When a work tank's door is opened, oil drips into a gutter and runs to a hole near the front of the tank's floor. A small drain line must lead it from there to a fixed tray, although the tank travels with the table.

- Datum: the centre of the 12 mm hole, at the top of the 3 mm floor plate. The line starts flush there and must be tight in the hole.
- Over the table's whole travel, the tray lies under the zone 261 to 357 mm behind the hole, and at least 68 mm to either side of it.
- A sump hangs under the floor. Its front face is 289 mm behind the hole; the oil must fall free in front of it.
- Drips only, no pressure. The line must empty itself.
- Annual quantity: 200.

A pipe straight down from the hole would miss the tray, so the oil is carried rearward under the floor. One steel tube, 12 mm outside with a 1.5 mm wall, does it with a single bend. It fits the floor's hole and is welded there.

The outlet lies 275 mm behind the hole. That is the middle of the usable gap: 14 mm inside the tray's zone when the table is fully forward, and 14 mm short of the sump's face, so drops fall clear.

The tube first drops 26 mm. The bend, with a 20 mm radius on the centre line, takes up nearly 20 mm of that. The remaining 6 mm pass through the 3 mm floor and leave a short straight piece for the weld. From the bend the tube falls another 6 mm to its outlet, so it drains by itself. Its 9 mm bore is plenty for drips.

The model, in FreeCAD:

```python
"""Gutter pipe."""

import math

import FreeCAD as App
import Part
from FreeCAD import Vector

GUTTER_PIPE_D = 12
GUTTER_PIPE_WALL = 1.5
GUTTER_PIPE_BEND = 20
GUTTER_PIPE_ROUTE = [(0, 0, 0), (0, 0, -26), (0, 275, -32)]  # it ends over the tray at all ends of travel
corners = [Vector(*p) for p in GUTTER_PIPE_ROUTE]
d = GUTTER_PIPE_D
wall = GUTTER_PIPE_WALL
radius = GUTTER_PIPE_BEND

leg_1 = corners[1] - corners[0]
leg_2 = corners[2] - corners[1]
dir_1 = Vector(leg_1).normalize()
dir_2 = Vector(leg_2).normalize()
turn = dir_1.getAngle(dir_2)
setback = radius * math.tan(turn / 2)  # from the corner to each end of the bend


def disc(r):
    return Part.Face(Part.Wire(Part.makeCircle(r, corners[0], dir_1)))


ring = disc(d / 2).cut(disc(d / 2 - wall)).Faces[0]

# straight down to the bend
run_1 = dir_1 * (leg_1.Length - setback)
drop = ring.extrude(run_1)

# the bend
axis = dir_1.cross(dir_2).normalize()
bend_start = corners[0] + run_1
centre = bend_start + axis.cross(dir_1) * radius
ring = ring.translated(run_1)
bend = ring.revolve(centre, axis, math.degrees(turn))

# straight on to the end
ring = ring.rotated(centre, axis, math.degrees(turn))
spout = ring.extrude(dir_2 * (leg_2.Length - setback))

result = drop.multiFuse([bend, spout]).removeSplitter()
Part.show(result)
```
